- Closes the motor room in a welding robot's forearm against dust, splashes and spatter.
- Datum: the flat seam, with x from its rear end and height outward from it.
- Seam: 283 mm long, about 118 mm wide, with a 1 mm rubber gasket.
- Threads in the forearm: M4 at x = 30, 90, 154, 218 and 266, each 52.5 mm either side of the middle.
- Motors inside stand 41 mm high at x = 47, 38 mm at x = 91, 26 mm at x = 146 and 9 mm at x = 224.
- The rear motor's bracket stands 26 mm high at x = 146 and 20 mm at x = 175. Toward the forearm's underside it reaches 45.5 mm from the middle.
- The only load is the gasket's pressure and an occasional knock. The forearm swings quickly, so weight counts.
- Fitters take it off to reach the motor plugs.
- 3,000 a year, 0 to 45 °C.

The motors stand high at the rear and low in front, so the cover is a wedge that follows them, nearly 50 mm deep at its highest. A flat-topped box would carry empty height over the front half.

I die-cast it in A380. The yearly number pays for the die, and metal withstands spatter. The wall is 2.5 mm, and 1.5 mm round one scallop. The end walls lean 3° so that the casting leaves the die.

The ten screws stand in scallops cut into the sides. Their heads bear on a solid 4 mm flange right over the gasket, where a short M4 × 12 is enough and a key reaches straight in. The shell wall runs round each scallop, which also stiffens the long sides between screws up to 64 mm apart. The screw holes are 4.5 mm.

The scallop with the 1.5 mm wall is at x = 154, on the forearm's underside. With a 2.5 mm wall its inner face would pass the motor bracket with only 0.1 mm to spare, less than a die casting scatters, so the cover could foul the bracket. I take 1 mm off the inside of this wall, over its whole height so that it keeps its draft; the gap is then about 1 mm.

CAD program (CadQuery, mm):

```python
"""Forearm cover."""

import math
import cadquery as cq

CLEARANCE = {4: 4.5}  # ISO 273
DRAFT = 1.5  # on castings

FOREARM_HALF = 60
FOREARM_PARTING = -30
SEAM_ANGLE = 12
SEAM = cq.Location((216, -43, 0), (0, 0, 1), -SEAM_ANGLE) * cq.Location(cq.Plane.named("XZ"))  # the face under the forearm's cover
SEAM_L, SCALLOPS, SCALLOP_Z, COVER_FLANGE = 283, (30, 90, 154, 218, 266), 52.5, 4
GASKET_T = 1
TIGHT_SCALLOP, RELIEF = (154, -SCALLOP_Z), 1  # its wall is thinner by so much on the inside, to clear the rear motor's bracket
SIDE_COVER_SCREWS = [(x, y) for x in SCALLOPS for y in (-SCALLOP_Z, SCALLOP_Z)]


def forearm_half(y):
    return FOREARM_HALF - abs(y - FOREARM_PARTING) * math.tan(math.radians(DRAFT))


COVER_ROWS = [(205, -72, 30), (235, -95, 30), (270, -104, 27), (310, -106, 22), (360, -106, 17), (430, -106, 12), (500, -106, 8)]  # in the forearm's frame, where the seam starts at x = 216: x, y of the back, corner radius


def cover_section(x, back, corner, wall):
    """A section across the forearm, with its two back corners rounded."""
    root, tip = FOREARM_HALF - wall, forearm_half(back) - wall
    back, corner = back + wall, corner - wall
    lean = math.atan2(root - tip, FOREARM_PARTING - back)
    leg = corner / math.tan(math.pi / 4 + lean / 2)
    side_y, side_z = back + leg * math.cos(lean), tip + leg * math.sin(lean)
    return (
        cq.Workplane("YZ", origin=(x, 0, 0))
        .moveTo(FOREARM_PARTING, -root)
        .lineTo(FOREARM_PARTING, root)
        .lineTo(side_y, side_z)
        .tangentArcPoint((back, tip - leg), relative=False)
        .lineTo(back, leg - tip)
        .tangentArcPoint((side_y, -side_z), relative=False)
        .close()
        .val()
    )


def scallop_section(x, y, z, r_in, r_out):
    """The outline tangent to a circle around the screw and a larger one beyond the cover's edge."""
    s, y_out = math.copysign(1, y), 1.4 * y
    sin = (r_out - r_in) / abs(y_out - y)
    cos = math.sqrt(1 - sin**2)
    return (
        cq.Workplane("XY", origin=(0, 0, z))
        .moveTo(x - s * r_in * cos, y - s * r_in * sin)
        .threePointArc((x, y - s * r_in), (x + s * r_in * cos, y - s * r_in * sin))
        .lineTo(x + s * r_out * cos, y_out - s * r_out * sin)
        .threePointArc((x, y_out + s * r_out), (x - s * r_out * cos, y_out - s * r_out * sin))
        .close()
        .val()
    )


def side_cover_body(wall):
    """In the frame of its seam."""
    sections = [cover_section(x, back, corner, wall).moved(SEAM.inverse) for x, back, corner in COVER_ROWS]
    block = (
        cq.Workplane("XY", origin=(0, 0, -wall))
        .moveTo((0.5 + SEAM_L) / 2, 0)
        .rect(SEAM_L - 0.5 - 2 * wall, 160)
        .extrude(70 + wall, taper=3)
    )
    body = cq.Workplane(obj=cq.Solid.makeLoft(sections)).intersect(block)
    for x, y in SIDE_COVER_SCREWS:
        relief = RELIEF if wall and (x, y) == TIGHT_SCALLOP else 0
        scallop = cq.Solid.makeLoft([
            scallop_section(x, y, z, 4.2 + wall - relief + z / 70, 12 + wall + z / 12)
            for z in (COVER_FLANGE - 3 * wall, 70)
        ])
        body = body.cut(cq.Workplane(obj=scallop))
    return body


screw_holes = (
    cq.Workplane("XY", origin=(0, 0, -GASKET_T))
    .pushPoints(SIDE_COVER_SCREWS)
    .circle(CLEARANCE[4] / 2)
    .extrude(COVER_FLANGE + GASKET_T)
)

result = side_cover_body(0).cut(side_cover_body(2.5)).cut(screw_holes)
```
